A talking toy listens through a small hole in each ear cap. The part wanted here holds the microphone behind that hole, seals it, and keeps rattle in the plastic shell from reaching it.

- Microphone: a round capsule, 6 mm across and 2.7 mm long, which hears through its front. Two thin leads come off its back.
- Ear cap: a tube with a flat floor, 7.4 mm deep. Its bore is 7.9 mm at the floor and 8.15 mm at the mouth. The sound hole, 1.5 mm across, is in the middle of the floor.
- It is pushed in by hand with the microphone already in place, and must stay put when the toy is dropped from a table.
- Indoor use; 60,000 a year.

A soft sleeve does all three jobs by being squeezed, so I mould it in TPE. Outside it is 8.2 mm, which is 0.15 to 0.3 mm over the tube's bore along its length. Inside it is 5.8 mm, 0.2 mm under the capsule. That holds both by friction, without glue, and leaves about 1 mm of rubber between capsule and shell.

The front has a 1 mm floor, which lies between capsule and ear cap as the seal. Its hole is 2 mm, wider than the 1.5 mm sound hole, so a boot that sits slightly off centre doesn't cover it.

The sleeve is 4 mm long. The capsule ends 0.3 mm inside it, and the back stays open for the leads. All of it comes off one plain core.

The part in FreeCAD (millimetres):

```python
"""Mic boot."""

import FreeCAD as App
import Part
from FreeCAD import Vector

MIC_D = 6
MIC_PORT = 1.5
BOOT_D = 8
BOOT_H = 4
BOOT_FLOOR = 1


def bore(d, depth, top=0):
    return Part.makeCylinder(d / 2, depth, Vector(0, 0, top - depth))


boot = Part.makeCylinder(BOOT_D / 2 + 0.1, BOOT_H, Vector(0, 0, -BOOT_H))
boot = boot.cut(bore(MIC_D - 0.2, BOOT_H, -BOOT_FLOOR))
boot = boot.cut(bore(MIC_PORT + 0.5, BOOT_H))

result = boot
Part.show(result)
```
